We need something to keep a compression spring in its place at each end. Four springs carry the driver's floor of a tow tractor, between a 10 mm base plate and the 6 mm floor plate, both of mild steel.

The spring is 19.8 outside, of 2.8 wire, with ground ends that bear directly on the plates. The plates are 30 mm apart, and 25 when someone stands on the floor. The floor can shift up to 2.5 mm sideways. Measured from the spring's axis, solid bars stand 30 mm away on one side and 25 on the other. Dirty water gets in; the base has a 10 mm drain hole on each axis. With two ends to a spring that makes 1,200 a year.

Only sideways location is asked for, since the spring bears on the plates. A plain ring round its end coil is enough, and leaves the drain hole open.

The ring is laser cut from 4 mm S235, tumbled and welded to its plate. At 4 mm it covers the whole 2.8 wire of the end coil. An upper and a lower ring take 8 of the 25 mm left when the floor is down, so they never meet.

The bore of 23 leaves 1.6 round the spring, for welding scatter and the floor's shift. The outside of 33 gives a 5 mm wide ring to weld, and keeps 8.5 mm from the nearer bar.

CAD program (build123d, mm):

```python
"""Spring seat."""

import functools
import math
from build123d import *

def sin(angle):
    return math.sin(math.radians(angle))


def tan(angle):
    return math.tan(math.radians(angle))


SPRING_SEAT = (23, 33, 4)


def rounded_line(corners, closed=False):
    """Lines through corners (u, v, size): a positive size is a radius, a negative one a chamfer."""
    points = [Vector(*c[0]) if isinstance(c[0], tuple) else Vector(c[0], c[1]) for c in corners]
    sizes = [c[1] if isinstance(c[0], tuple) else c[2] if len(c) > 2 else 0 for c in corners]
    runs = []
    for k, (p, size) in enumerate(zip(points, sizes)):
        a, b = (points[k - 1] - p).normalized(), (points[(k + 1) % len(points)] - p).normalized()
        half = a.get_angle(b) / 2
        if size > 0:
            runs.append((p + a * (size / tan(half)), p + (a + b).normalized() * (size / sin(half) - size), p + b * (size / tan(half))))
        else:
            runs.append((p - a * size, p - b * size) if size else (p,))
    edges = []
    for k, run in enumerate(runs):
        if len(run) > 1:
            edges.append(Edge.make_three_point_arc(*run) if len(run) == 3 else Edge.make_line(*run))
        following = runs[(k + 1) % len(runs)][0]
        if (closed or k < len(runs) - 1) and (following - run[-1]).length > 1e-6:
            edges.append(Edge.make_line(run[-1], following))
    return Wire(edges)


class Outline(BaseSketchObject):
    """A polygon with rounded or chamfered corners."""

    def __init__(self, corners, mode=Mode.ADD):
        face = Face(rounded_line(corners, closed=True))
        super().__init__(face if face.normal_at().Z > 0 else -face, mode=mode)


def turned(profile, plane=Plane.XZ, mode=Mode.ADD):
    """Revolves (radius, height) about the plane's upright axis."""
    with BuildSketch(plane) as section:
        Outline(profile)
    revolve(section.sketch, Axis(plane.origin, plane.y_dir), mode=mode)


@functools.cache
def make_ring(bore, outside, height, edge=0):
    with BuildPart() as ring:
        turned([(bore / 2, 0, -edge), (outside / 2, 0, -edge), (outside / 2, height, -edge), (bore / 2, height, -edge)])
    return ring.part


result = make_ring(*SPRING_SEAT)
```
